- Connector panel on the end of a robot base's neck; it carries the cabinet's sockets and holds the hood over them. 120 a year.
- Datum: its gasket face, z = 0, z outward; x across from the middle, y up from the floor.
- Neck: opening 222 x 153 mm round (0, 101.5); M6 threads at (±124, 40), (±124, 165), and (124, 80) for earth.
- Power socket at (-25, 47): opening 112 x 35, M4 on 130 x 32.
- Signal sockets at (-25, 150) and (-80, 150): 29 mm, M3 on 31 x 31.
- Air unions, 14.5 mm: (-85, 100), (-55, 100). Battery socket, M12 x 1: (-10, 100). Earth lead's grommet, 12 mm: (60, 42).
- Inside: a board on M3 pillars, 80 x 90 round (58, 120). Outside: battery clip, M4, at (48, 120).
- Hood: 322 mm inside, y = 13 to 202; M4 side screws at y = 85 and 170, z = 26.

Most of the work in this panel is holes, so it is laser-cut sheet. The thickness follows from the threads: in 4 mm of S235 an M4 gets over five turns and an M3 eight. Sockets, board and battery clip then screw straight in, and no loose nuts lie behind the panel except those of the air unions.

The hood needs something to hold on to at its sides. I bend both edges outward into lips that reach z = 40. They measure 321.6 mm over their outsides, which leaves 0.2 mm a side in the hood, and are tapped M4 for its screws. The lips also stiffen the sheet against the pull of the heavy power plug. The inside bend radius is 4 mm, one thickness.

The panel runs from y = 13 to 194. It clears the floor, and the hood's lid passes over it.

The M6 holes are cut to 6.6 mm. Tapping comes after bending, and powder coat finishes it, with the threads and the earth contact masked.

CAD program (FreeCAD, mm):

```python
"""Panel. Lies on its gasket at z = 0; x runs across, y up."""

import FreeCAD as App
import Part
from FreeCAD import Vector

NECK_X = 300
METRIC = {3: (0.5, 3.4, 6.5), 4: (0.7, 4.5, 8), 5: (0.8, 5.5, 10), 6: (1, 6.6, 11), 8: (1.25, 9, 15), 10: (1.5, 11, 18), 12: (1.75, 13.5, 20), 16: (2, 17.5, 26)}
BOX_W = 326
BOX_UNDER = 13
BOX_TOP = 202
HOOD_T = 2
PANEL_T = 4
BEND_R = 4
PANEL_LIP = 36
PANEL_SCREWS = [(y, z) for y in (-124, 124) for z in (40, 165)]
HOOD_SCREW_X, HOOD_SCREW_Z, HOOD_SCREW = 326, (85, 170), (4, 8)
POWER_SOCKET = (-25, 47)
POWER_CUTOUT = (112, 35)
POWER_HOLES = (130, 32)
ENCODER_SOCKET = (-25, 150)
USER_SOCKET = (-80, 150)
ROUND_CUTOUT = 29
ROUND_HOLES = 31
AIR_UNIONS = ((-85, 100), (-55, 100))
UNION_HOLE = 14.5
EARTH_SCREW, EARTH_HOLE, BATTERY_AT, BATTERY = (124, 80), (60, 42), (70, 120), (26, 52)
BATTERY_SOCKET = (-10, 100)
BATTERY_THREAD = 12
BOARD_AT = (58, 120)
BOARD_HOLES = (80, 90)
CLIP_REACH = 9
SMALL_GROMMET = (12, 4, 16)


def grid(centre, pitch):
    return [(centre[0] + a * pitch[0] / 2, centre[1] + b * pitch[1] / 2) for a in (-1, 1) for b in (-1, 1)]


def drills(d, spots):
    return [Part.makeCylinder(d / 2, PANEL_T + 2, Vector(x, y, -1)) for x, y in spots]


def bend_edges(shape, x, z):
    """The two edges along y at x either side of the middle, at height z."""
    return [e for e in shape.Edges if abs(abs(e.CenterOfMass.x) - x) < 1e-3 and abs(e.CenterOfMass.z - z) < 1e-3]


HOOD_IN = BOX_W / 2 - HOOD_T
PANEL_IN, PANEL_Z = HOOD_IN - PANEL_T - 0.2, (BOX_UNDER, BOX_TOP - 8)
BATTERY_SCREW = (BATTERY_AT[0] - BATTERY[0] / 2 - CLIP_REACH, BATTERY_AT[1])
PANEL_THREADS = {  # size: places
    4: [*grid(POWER_SOCKET, POWER_HOLES), BATTERY_SCREW],
    3: grid(ENCODER_SOCKET, (ROUND_HOLES,) * 2) + grid(USER_SOCKET, (ROUND_HOLES,) * 2) + grid(BOARD_AT, BOARD_HOLES),
}


def panel_cut_outs():
    w, h = POWER_CUTOUT
    power = Part.makeBox(w, h, PANEL_T + 2, Vector(POWER_SOCKET[0] - w / 2, POWER_SOCKET[1] - h / 2, -1))
    holes = [power.makeFillet(2, [e for e in power.Edges if e.BoundBox.ZLength > PANEL_T])]
    for d, spots in ((ROUND_CUTOUT, [ENCODER_SOCKET, USER_SOCKET]), (METRIC[6][1], [*PANEL_SCREWS, EARTH_SCREW]), (UNION_HOLE, AIR_UNIONS), (SMALL_GROMMET[0], [EARTH_HOLE])):
        holes += drills(d, spots)
    return holes


# sheet with a lip bent up at each side
outer, top = PANEL_IN + PANEL_T, PANEL_LIP + PANEL_T
section = [(-outer, top), (-outer, 0), (outer, 0), (outer, top), (PANEL_IN, top), (PANEL_IN, PANEL_T), (-PANEL_IN, PANEL_T), (-PANEL_IN, top)]
profile = Part.makePolygon([Vector(x, PANEL_Z[0], z) for x, z in section + section[:1]])
panel = Part.Face(profile).extrude(Vector(0, PANEL_Z[1] - PANEL_Z[0], 0))
panel = panel.makeFillet(BEND_R, bend_edges(panel, PANEL_IN, PANEL_T))
panel = panel.makeFillet(BEND_R + PANEL_T, bend_edges(panel, outer, 0))

tools = panel_cut_outs()
for size, spots in [*PANEL_THREADS.items(), (BATTERY_THREAD, [BATTERY_SOCKET])]:
    tools += drills(size, spots)
for y in HOOD_SCREW_Z:
    tools.append(Part.makeCylinder(HOOD_SCREW[0] / 2, 2 * BOX_W, Vector(-BOX_W, y, HOOD_SCREW_X - NECK_X), Vector(1, 0, 0)))

result = panel.cut(tools)
Part.show(result)
```
